The controller of a toy robot needs a removable underside that keeps six AA cells in and clips the controller to the robot. Datum: the rim where it meets the controller, and the middle of that outline, which is 63.8 × 95.8 mm.

A cell holder, 61.2 × 93.2 mm at the rim and tapering downward, reaches into it. The cells' undersides are 16.3 mm below the rim. On each long side, in the middle, the holder has a catch 6 mm wide. It is ramped both ways, with its crest 31.05 mm from the middle and 5.5 to 5.8 mm down.

The robot's mounting plane is 19.6 mm below the rim. Its studs are 4.88 mm across and 1.7 mm high, at ±4, ±12, ±20 and ±28 mm across, all within ±12 mm lengthwise. Buyers will also set the controller elsewhere on their own bricks.

It opens by hand. The packed carton is dropped from 0.8 m with the 138 g of cells fitted. 100,000 a year.

This is a deep tray, 19.6 mm high, injection-moulded in ABS with walls of 1.2 mm at the rim. Its floor is 1.2 mm thick and lies right under the cells, so they can't gather speed inside it when the carton falls.

Below the floor are stud sockets 2.1 mm deep. Only the middle rows stand on the robot, but I fill the whole underside, with 77 tubes for 8 × 12 studs. The controller then clips on anywhere, and the tubes stiffen the floor. The socket walls and tubes are straight where they grip.

Each long side has a window 6.6 mm wide and 2.1 mm high, into which the holder's catch springs by 0.4 mm. The catch's ramps let the wall ride over it again, so fingers are enough to pull the lid off.

The tall walls have half a degree of draft inside and out. The two windows need a slide each.

The model, in build123d:

```python
"""Battery lid. The controller's black underside: a tray with stud sockets that snaps over the battery box.
z = 0 is its underside, on the robot's mounting plane; the rim is at z = 19.6."""

from math import radians, tan
from build123d import *

PITCH = 8
SOCKET_H = 2.1
WALL = 1.5
THIN_WALL = 1.2
TUBE_D = 6.51
TUBE_BORE = 4.6
DRAFT, ROUND_DRAFT = 0.5, 1  # on deep flat and round walls
ROUND_SLOPE = tan(radians(ROUND_DRAFT))
RCX_W = 63.8
RCX_L = 95.8
TRAY_H = 19.6
LID_CATCH_W = 6
LID_CATCH_Z = (12.5, 14.6)
CUT = Mode.SUBTRACT


def grid(nx, ny, centre=(0, 0)):
    return [(centre[0] + PITCH * (i - (nx - 1) / 2), centre[1] + PITCH * (j - (ny - 1) / 2)) for i in range(nx) for j in range(ny)]


def level(points, z):
    return Locations(*[(x, y, z) for x, y in points])


def pad(width, length, centre=(0, 0), z=0, radius=0):
    """A level rectangle."""
    with BuildSketch(Plane.XY.offset(z)) as sketch:
        with Locations(centre):
            RectangleRounded(width, length, radius) if radius else Rectangle(width, length)
    return sketch.sketch


def turned(profile):
    """The solid that an outline of (radius, z) corners sweeps about z."""
    with BuildPart() as body:
        with BuildSketch(Plane.XZ):
            Polygon(*profile, align=None)
        revolve(axis=Axis.Z)
    return body.part


def add_tubes(points, height, z=0):
    """Clutch tubes under a roof: straight where they grip, drafted above."""
    bore, outer, grip = TUBE_BORE / 2, TUBE_D / 2, min(height, SOCKET_H)
    grow = (height - grip) * ROUND_SLOPE
    drafted = [(outer + grow, height), (bore - grow, height)] if grow > 0.001 else []
    shape = turned([(bore, 0), (outer, 0), (outer, grip), *drafted, (bore, grip)])
    with level(points, z):
        add(shape)


def cut_room(inside, height, draft=DRAFT):
    """The hollow of a brick: straight where it grips the studs, drafted above."""
    extrude(inside, SOCKET_H, dir=(0, 0, 1), mode=CUT)
    if height > SOCKET_H + 0.01:
        extrude(inside.moved(Pos(0, 0, SOCKET_H)), height - SOCKET_H, taper=draft, mode=CUT)


TRAY_ROOM = (RCX_W - 2 * THIN_WALL, RCX_L - 2 * THIN_WALL)
LID_WINDOW_W = LID_CATCH_W + 0.6

with BuildPart() as piece:
    extrude(pad(RCX_W, RCX_L, z=TRAY_H), -TRAY_H, taper=DRAFT)
    extrude(pad(*TRAY_ROOM, z=TRAY_H), SOCKET_H + THIN_WALL - TRAY_H, taper=DRAFT, mode=CUT)
    cut_room(pad(RCX_W - 2 * WALL, RCX_L - 2 * WALL), SOCKET_H)
    add_tubes(grid(7, 11), SOCKET_H)
    extrude(pad(2 * RCX_W, LID_WINDOW_W, z=LID_CATCH_Z[0]), LID_CATCH_Z[1] - LID_CATCH_Z[0], mode=CUT)  # windows for the catches

result = piece.part
```
